600 a year: the upright frame of a camera yoke's arm, one design for left and right. Heights are from the tilt axis, in mm; depth is outward from the arm's inner face.

The foot stands in a channel 63 wide inside, whose M3 screws enter at depth 9, heights -108 and -71. A bearing housing sits outside, with a 34 spigot and M3 threads on a 22.3 radius at 90°, 220° and 320°. A 3 mm pin's tail reaches 0.5 mm into your piece from outside, 21.5 below the axis.

On the right, a 42.3 square motor passes through, centred at -92.9, on posts at ±25, heights -79.5 and -98.5; a sensor has posts at -32.5 and -40.5. On the left, leads pass instead.

A moulded cover slips on from outside. It is 67 wide inside up to 19.9 above the axis, narrows to 62.9 at 23.7 and to 51.3 at its top at 27, and is screwed at depth 8, heights -89 and -9. The turning hub, 40 across, runs 0.7 from the inner face. One arm may take a 100 N sideways push at the axis.

With a hub turning 0.7 mm away, nothing may stand out on the inner face round the axis. The housing screws are therefore countersunk flush. The sensor screws lie outside the hub and are countersunk to match.

The arm is a channel of 1.5 mm DC01, laser-cut with two bends: 62.5 mm wide for 0.25 mm of play a side in the bridge, with flanges 15 mm deep. The flanges carry self-clinching nuts for bridge and cover, and end just above the axis. The flat web runs on and fills the cover's top.

A notch 43.6 mm wide, open at the foot, lets the motor through on one side and the leads on the other. With all holes placed about the middle or harmless when unused, one piece serves both arms.

The notch leaves two narrow legs. At the upper foot screws the push has a lever of 71 mm: 7.1 N m over a modulus of 123 mm³ is 58 MPa, which the steel carries. A 4.5 mm hole clears the pin's tail.

The part in CadQuery (millimetres):

```python
"""Arm: x runs across it, y up, with the tilt axis at y = 241.5 (TILT_Z), and z outward from its inner face."""

import math
import cadquery as cq

TILT_Z = 241.5
SHEET = 1.5
WALL = 2.5
M3_CLEAR = 3.4
M3_SINK = 5.5
M4_CLEAR = 4.5
CLINCH_HOLE = 4.2
NEST_PLAY = 0.25  # a side, where one bent piece goes into another; the laps are masked from the powder
PILOT_PLAY = 0.2
TILT_MAGNET_R = 19.5
SENSOR_SCREWS = (13, 21)
BRIDGE_Y = 33
ARM_FLANGE = 15
ARM_BOTTOM = 128
ARM_FLANGE_TOP = 243
ARM_Y = BRIDGE_Y - SHEET - NEST_PLAY
ARM_SCREW_W, ARM_SCREW_Z = 9, (133.5, 170.5)
RELIEF = 1.5
MOTOR_WINDOW = (43.6, 175.5)
PLATE_SCREW_Y = 25
PLATE_SCREW_Z = (143, 162)
SHELL_U = 36
SHELL_TOP = 271
SHELL_SHOULDER = [(33.3, 267), (26.3, SHELL_TOP)]
SHELL_SIDE_TOP = 262
SHELL_SCREW_W = 8
SHELL_SCREW_Z = (152.5, 232.5)
TILT_HOUSING_SPIGOT = 34
TILT_HOUSING_SCREW_R = 22.3
TILT_HOUSING_SCREWS = (90, 220, 320)  # the bearing housing fits one way only, with its pin at the bottom
BUFFER_R = 21.5
SIDES = (-1, 1)


def polar(r, degrees):
    return r * math.cos(math.radians(degrees)), r * math.sin(math.radians(degrees))


def mirrored(half):
    """A closed outline from its right half, given from the bottom up."""
    return [*half, *[(-x, y) for x, y in reversed(half)]]


def channel(width, bottom, bend):
    """A block as long as the arm's flanges, from z = bottom to their edges, with its lower long edges rounded."""
    return (
        cq.Workplane("XY", origin=(0, ARM_BOTTOM, bottom))
        .box(width, ARM_FLANGE_TOP - ARM_BOTTOM, ARM_FLANGE - bottom, centered=(True, False, False))
        .edges("|Y and <Z")
        .fillet(bend)
    )


TILT_SENSOR_SCREWS = [(0, TILT_Z - TILT_MAGNET_R - r) for r in SENSOR_SCREWS]
PLATE_SCREWS = [(s * PLATE_SCREW_Y, z) for s in SIDES for z in PLATE_SCREW_Z]
ARM_NUTS = [*[(v, ARM_SCREW_W) for v in ARM_SCREW_Z], *[(v, SHELL_SCREW_W) for v in SHELL_SCREW_Z]]
TILT_HOUSING_HOLES = [polar(TILT_HOUSING_SCREW_R, a) for a in TILT_HOUSING_SCREWS]
HOUSING_SCREWS = [(u, TILT_Z + v) for u, v in TILT_HOUSING_HOLES]

gap = WALL + 0.4
arm = channel(2 * ARM_Y, 0, 2 * SHEET).cut(channel(2 * (ARM_Y - SHEET), SHEET, SHEET))

# the top fills the cover's opening
foot = ARM_FLANGE_TOP + RELIEF - gap
top = (
    cq.Workplane("XY")
    .polyline(mirrored([(SHELL_U, foot), (SHELL_U, SHELL_SIDE_TOP), *SHELL_SHOULDER]))
    .close()
    .offset2D(-gap, "intersection")
    .extrude(SHEET)
)
neck = (
    cq.Workplane("XY")
    .center(0, ARM_FLANGE_TOP)
    .rect(2 * (ARM_Y - 2.5 * SHEET), 4 * RELIEF)
    .extrude(SHEET)
)
arm = arm.union(top.union(neck))

# for the tilt motor on the right, for the cables on the left
window = (
    cq.Workplane("XY")
    .center(0, MOTOR_WINDOW[1] / 2)
    .rect(*MOTOR_WINDOW)
    .extrude(SHEET)
    .edges("|Z")
    .fillet(3)
)
spigot = cq.Workplane("XY").center(0, TILT_Z).circle((TILT_HOUSING_SPIGOT + PILOT_PLAY) / 2).extrude(SHEET)
# room for the tail of the housing's pin
pin = cq.Workplane("XY").center(0, TILT_Z - BUFFER_R).circle(M4_CLEAR / 2).extrude(SHEET)
plate_screws = cq.Workplane("XY").pushPoints(PLATE_SCREWS).circle(M3_CLEAR / 2).extrude(SHEET)
nuts = cq.Workplane("YZ").pushPoints(ARM_NUTS).circle(CLINCH_HOLE / 2).extrude(ARM_Y, both=True)
arm = arm.cut(window).cut(spigot).cut(pin).cut(plate_screws).cut(nuts)

# sunk from the inner face, where the workplane's y points down
arm = (
    arm.copyWorkplane(cq.Workplane(cq.Plane(origin=(0, 0, 0), xDir=(1, 0, 0), normal=(0, 0, -1))))
    .pushPoints([(x, -y) for x, y in HOUSING_SCREWS + TILT_SENSOR_SCREWS])
    .cskHole(M3_CLEAR, M3_SINK, 90, depth=SHEET)
)

result = arm
```
